Design the beam between hip and knee of a powered walking leg, axes 500 mm apart. Datum: hip axis y = 0, down positive; z = 0 is the wearer's side, outward positive.

At each axis sits a plate with a 110 mm disc (z = 0 to 14) and a 90 mm motor outside it. Its tongue, 41.8 wide with R5 corners, lies from z = -6 to 14 and reaches 124 from its axis. Four M6 screws come through from inside at x = ±11, 84 and 114 from that axis, ending at z = 24. Each end must also set 10 mm longer or shorter.

A cuff with M5 threads at x = ±13, y = 303 and 351 bears on z = 0. An electronics box needs M3 threads outside at x = 0, y = 180 and 224.

Walking brings 84 N m of twist and 127 N m of sideways bending. Keep it light. Four a year.

Twist decides the section. A plain channel with 3.5 mm walls and a 2 mm floor would see 84,000 x 3.5 / 819 ≈ 360 MPa of shear, more than 7075-T6 bears. So the bar, 50 x 26 mm, is pocketed from outside and keeps 3 mm ribs that cross from wall to wall.

The floor is 2 mm, and 3 under the cuff's screws. The ribs cross at the box's screws, in 14 mm bosses. Pocket corners of R4 suit a 6 mm cutter.

The beam is 370 long. Its ends lie 65 from each axis, so at the shortest setting they come to 55, the disc's radius. Each seat is 42 wide, 14 deep and 70 long: the tongue has 0.2 of play and is centred by its screws. Behind it 12 mm of metal hold the M6 threads, in six rows 10 mm apart for the adjustment.

The model, in build123d:

```python
"""Thigh beam. Here y runs up from the hip axis, so what the brief measures downward is negative."""

import math
from build123d import *

THIGH = 500
CLEAR = {2: 2.4, 2.5: 2.9, 3: 3.4, 4: 4.5, 5: 5.5, 6: 6.6}
PLATE_T = 14                                   # the link plate between gear and motor
BEAM_W, BEAM_T, TONGUE_W, TONGUE_R, SEAT_L = 50, 26, 42, 5, 70
ADJUST_X, ADJUST_FIRST, ADJUST_PITCH, ADJUST_HOLES = 11, 9, 10, 6   # one pitch either way at each end of a beam
THIGH_GAPS = (65, 65)
RIB = 8
THIGH_WALL, THIGH_RIB, THIGH_POCKET_R = 3.5, 3, 4    # crossed ribs in the outer face carry the thigh's twist
THIGH_FLOOR, CUFF_FLOOR, THIGH_BOSS = 2, 3, 14       # under its pockets, under the cuff's screws, and round the box's screws
ROW_POCKET = (10, 56, 3)
THIGH_BOX_Y = -202
CUFF_Y = -327
CUFF_BRIDGE_L = 60
CUFF_FOOT = 12
CUFF_FOOT_X = 13
CASE_TAP = 8
CASE_MOUNTS = {1: [(0, y) for y in (-22, 22)], 2: [(x, y) for x in (-19, 19) for y in (-30, 30)]}


def grid(dx, dy, x=0, y=0):
    return [(x + i * dx / 2, y + j * dy / 2) for i in (-1, 1) for j in (-1, 1)]


def discs(points, d, z=0):
    with BuildSketch(Plane.XY.offset(z)) as sketch:
        with Locations(*points):
            Circle(d / 2)
    return sketch.sketch


def fields(points, w, h, r=0, z=0):
    with BuildSketch(Plane.XY.offset(z)) as sketch:
        with Locations(*points):
            RectangleRounded(w, h, r) if r else Rectangle(w, h)
    return sketch.sketch


CUT = Mode.SUBTRACT


def adjust_holes(start, way, numbers=range(ADJUST_HOLES)):
    return [(x, start + way * (ADJUST_FIRST + k * ADJUST_PITCH)) for k in numbers for x in (-ADJUST_X, ADJUST_X)]


def make_beam(length, gaps, seat_depth):
    """A bar with a seat and two rows of tapped holes at each end; y = 0 is the upper axis, z = 0 the inner face."""
    top, bottom = -gaps[0], gaps[1] - length
    with BuildPart() as beam:
        extrude(fields([(0, (top + bottom) / 2)], BEAM_W, top - bottom, 1.5), BEAM_T)
        extrude(fields([(0, top), (0, bottom)], TONGUE_W, 2 * SEAT_L, TONGUE_R - 0.5), seat_depth, mode=CUT)
        extrude(discs(adjust_holes(top, -1) + adjust_holes(bottom, 1), 6), BEAM_T, mode=CUT)
    return beam.part


THIGH_BOX_HOLES = [(x, y + THIGH_BOX_Y) for x, y in CASE_MOUNTS[1]]
CUFF_FEET = grid(2 * CUFF_FOOT_X, CUFF_BRIDGE_L - CUFF_FOOT)


def thigh_pockets(top, bottom):
    """Between two seats, ribs run from wall to wall. They cross at the box's screws, and to either side of each row of the cuff's."""
    crossings = [y for _, y in reversed(THIGH_BOX_HOLES)] + [CUFF_Y + k * (CUFF_BRIDGE_L - CUFF_FOOT) for k in (1, 0, -1)]
    at_wall = [top - RIB / 4] + [(a + b) / 2 for a, b in zip(crossings, crossings[1:])]
    zigzag = [point for y, crossing in zip(at_wall, crossings) for point in (((BEAM_W - THIGH_WALL) / 2, y), (0, crossing))]
    with BuildSketch() as sketch:
        add(fields([(0, (top + bottom) / 2)], BEAM_W - 2 * THIGH_WALL, top - bottom - RIB))
        for way in (-1, 1):
            with BuildLine():
                Polyline([(way * x, y) for x, y in zigzag])
            trace(line_width=THIGH_RIB, mode=CUT)
        add(discs(THIGH_BOX_HOLES, THIGH_BOSS), mode=CUT)
    pockets = [face for face in sketch.faces() if face.area > math.pi * THIGH_POCKET_R ** 2]   # the two last corners stay solid
    return [offset(offset(face, -THIGH_POCKET_R), THIGH_POCKET_R).face() for face in pockets]


UP = (0, 0, 1)

top, bottom = -THIGH_GAPS[0] - SEAT_L, THIGH_GAPS[1] + SEAT_L - THIGH
pockets, cuff_screws = thigh_pockets(top, bottom), [(x, y + CUFF_Y) for x, y in CUFF_FEET]
with BuildPart() as beam:
    add(make_beam(THIGH, THIGH_GAPS, PLATE_T))
    for pocket in pockets:
        floor = CUFF_FLOOR if any(pocket.is_inside(screw) for screw in cuff_screws) else THIGH_FLOOR
        extrude(Pos(0, 0, floor) * pocket, BEAM_T, UP, mode=CUT)
    extrude(fields([(0, top + SEAT_L / 2), (0, bottom - SEAT_L / 2)], *ROW_POCKET, PLATE_T), BEAM_T - PLATE_T - THIGH_FLOOR, mode=CUT)
    extrude(discs(THIGH_BOX_HOLES, 3, BEAM_T), -CASE_TAP, mode=CUT)
    extrude(discs(cuff_screws, CLEAR[5]), CUFF_FLOOR, mode=CUT)

result = beam.part
```
